Inside a robot joint, this part holds the motor behind the strain wave gear. Datum: the rear face of the gear's fixed ring; lengths run rearward.

- The fixed ring is 110 mm across. Twelve M5 screws on a 100 mm circle come through it and reach 8.5 mm beyond. They clamp the ring against 333 N m.
- Inside the ring the gear's moving parts, up to 84 mm across, end flush with its rear face. They mustn't rub.
- Shaft seal, 32 mm across: 0.5 to 4.5 mm.
- Ball bearing 25 × 37 × 7: 5 to 12 mm.
- Stator, 85 mm across and 22 long, bonded: from 13 mm.
- An end plate closes it at 38 mm, with an 85 mm spigot 2 mm deep and three M3 screws on a 94 mm circle.
- Wires pass outside, so stay within 116 mm diameter.
- Gear, bearing and stator must share one axis.
- 120 a year.

Concentricity decides the process: the part is turned from 6061-T6 bar, with every seat on one axis. A lip 2 mm deep fits over the 110 mm ring and centres the whole motor on the gear. A recess 86 mm across and 0.5 mm deep clears the gear's moving parts.

Behind it a flange 114 mm across takes the twelve M5 threads. To hold 333 N m by friction of 0.15, each screw needs 333 / 0.05 / 0.15 / 12 = 3.7 kN. The threads are 9.7 mm deep, so the screw tips at 8.5 mm don't bottom.

The body then steps down to 102 mm. Its 8.5 mm wall round the stator has room for the M3 threads on the 94 mm circle. The stator's bore is 85.06 mm, which leaves a film for adhesive, and a shoulder stops it at 13 mm. The bearing seat is 0.01 mm under size for a light press.

The part in CadQuery (millimetres):

```python
"""Motor housing 32. z runs rearward, and the rear face of the gear's fixed ring is at z = 57."""

import cadquery as cq

PRESS = 0.01
GLUE = 0.06
PITCH = {3: 0.5, 5: 0.8}
PILLAR_ANGLE = 60

spline = (110, 90, 84, 100, 44, 13)  # circular spline: outside, pilot, teeth, bolt circle, front face, width
spline_screw = (5, 55, 10.5)  # thread, length, depth of the head
bearing = (25, 37, 7)  # 6805
motor = (85, 54, 22)  # stator outside, rotor outside, length
can = (102, 94)  # motor housing: outside, bolt circle
seals = (32, 4)  # lip seal on the rotor shaft: outside, width

z_can = spline[4] + spline[5]
z_bearing = z_can + 1 + seals[1]
z_collar = z_bearing + bearing[2]
z_stator = z_collar + 1
z_plate = z_stator + motor[2] + 3


def tapped(m, thread):
    """A drilled hole, up from the origin. It is tapped thread deep, and m is the thread's size."""
    r, core = m / 2, (m - PITCH[m]) / 2
    depth = thread + 1.6 * PITCH[m]
    return (
        cq.Workplane("XZ")
        .polyline([(0, -0.6), (r, -0.6), (r, thread), (core, thread), (core, depth), (0, depth + 0.6 * core)])
        .close()
        .revolve(360, (0, 0, 0), (0, 1, 0))
    )


z, seat, stator, pilot = z_can, (bearing[1] - PRESS) / 2, (motor[0] + GLUE) / 2, (spline[0] + 0.03) / 2
step, seal = z + 2 * spline_screw[0] + 4, seals[0] / 2
teeth, outside = spline[2] / 2 + 1, can[0] / 2

# (r, z) outline, with its chamfers
housing = (
    cq.Workplane("XZ")
    .polyline([
        (seal, z + 0.8), (seal + 0.3, z + 0.5),
        (teeth, z + 0.5), (teeth, z), (pilot, z),
        (pilot, z - 1.7), (pilot + 0.3, z - 2),
        (pilot + 1.7, z - 2), (pilot + 2, z - 1.7),
        (pilot + 2, step - 0.5), (pilot + 1.5, step),
        (outside, step),
        (outside, z_plate - 0.3), (outside - 0.3, z_plate),
        (stator + 0.4, z_plate), (stator, z_plate - 0.4),
        (stator, z_stator), (stator - 2, z_stator), (stator - 2, z_collar),
        (seat + 0.3, z_collar), (seat, z_collar - 0.3),
        (seat, z_bearing), (seal, z_bearing),
    ])
    .close()
    .revolve(360, (0, 0, 0), (0, 1, 0))
)

m, length, deep = spline_screw
spline_hole = tapped(m, deep + length - z_can + 1.5 * PITCH[m]).val()
spline_holes = (
    cq.Workplane("XY", origin=(0, 0, z_can))
    .polarArray(spline[3] / 2, 30, 360, 12)
    .eachpoint(lambda loc: spline_hole.moved(loc), True)
)

pillar_hole = tapped(3, 8).mirror("XY").val()
pillar_holes = (
    cq.Workplane("XY", origin=(0, 0, z_plate))
    .polarArray(can[1] / 2, PILLAR_ANGLE, 360, 3)
    .eachpoint(lambda loc: pillar_hole.moved(loc), True)
)

result = housing.cut(spline_holes).cut(pillar_holes)
```
